The front bumper of an indoor robot slides on two 8 mm steel pins, 200 mm apart, and each pin passes through both upright legs of a steel channel; this part lines one such passage. The legs are 2.5 mm thick with outer faces 64 mm apart, and each opening is 16 mm wide and 12 mm high with round ends. The bumper moves 12 mm straight in, or one end goes in while the other stays out; a 10 mm shoulder on the pin stops against the front part and a 12 mm clip against the rear one, a return spring round the pin, 13 mm in outside diameter, bears on the front part with 7 to 19 N, the bumper weighs less than 10 N, and no lubricant may attract dust. Assembly is by hand, and 8,000 are needed a year.

When one end of the bumper goes in by 12 mm, the pins tilt by 3.4 degrees and wander about 4 mm sideways between the two legs. A round bore would jam. The bore is therefore a slot, 12.3 by 8.3 mm: it guides the pin in height and leaves 4.3 mm across.

Acetal slides dry on steel, and at 8,000 a year the part is moulded. A 1.5 mm flange bears on the leg's outer face and takes the shoulder and the spring, or the clip. Two barbs, 0.35 mm proud, catch behind the sheet with 0.05 mm to spare; a slide in the mould on each side forms their backs.

A 1.6 mm split at one end lets the body close while the barbs pass the opening. Once the pin is in, it leaves only 0.15 mm on each side, less than the barbs' hold, so the guide can't come out.

The part in CadQuery (millimetres):

```python
"""Bumper guide."""

import cadquery as cq

SIDES = (-1, 1)
PLATE = 2.5
GUIDE_FLANGE = 1.5
GUIDE_SLOT = 4
BUMPER_PIN_D = 8

GUIDE_SEAT = (BUMPER_PIN_D + 4 + GUIDE_SLOT, BUMPER_PIN_D + 4)
GUIDE_GRIP, GUIDE_L, GUIDE_BARB, GUIDE_SPLIT = PLATE + 0.05, 4.5, 0.35, 1.6


def make_bumper_guide():
    """A split clip bush: it closes as its two barbs pass the channel's leg, and the pin then keeps it open. Its slot lets one end of the bumper go in alone. The pin runs along z, the height is along y, and z = 0 is the leg's outer face."""
    length, width = (size - 0.05 for size in GUIDE_SEAT)
    barb = [(width / 2 - 1, -GUIDE_GRIP), (width / 2 + GUIDE_BARB, -GUIDE_GRIP), (width / 2 + GUIDE_BARB, -GUIDE_GRIP - 0.3), (width / 2 - 0.3, -GUIDE_L), (width / 2 - 1, -GUIDE_L)]
    flange = cq.Workplane("XY").slot2D(length + 4, width + 4).extrude(GUIDE_FLANGE)
    bush = cq.Workplane("XY").slot2D(length, width).extrude(-GUIDE_L).faces("<Z").edges().chamfer(0.3)
    guide = flange.union(bush)
    for side in SIDES:
        guide = guide.union(
            cq.Workplane("YZ").polyline([(side * y, z) for y, z in barb]).close().extrude(GUIDE_SLOT / 2, both=True)
        )
    pin = cq.Workplane("XY").slot2D(GUIDE_SLOT + BUMPER_PIN_D + 0.3, BUMPER_PIN_D + 0.3).extrude(GUIDE_L, both=True)
    split = cq.Workplane("XY").center(-length / 2, 0).rect(length, GUIDE_SPLIT).extrude(GUIDE_L, both=True)
    return guide.cut(pin).cut(split)


result = make_bumper_guide()
```
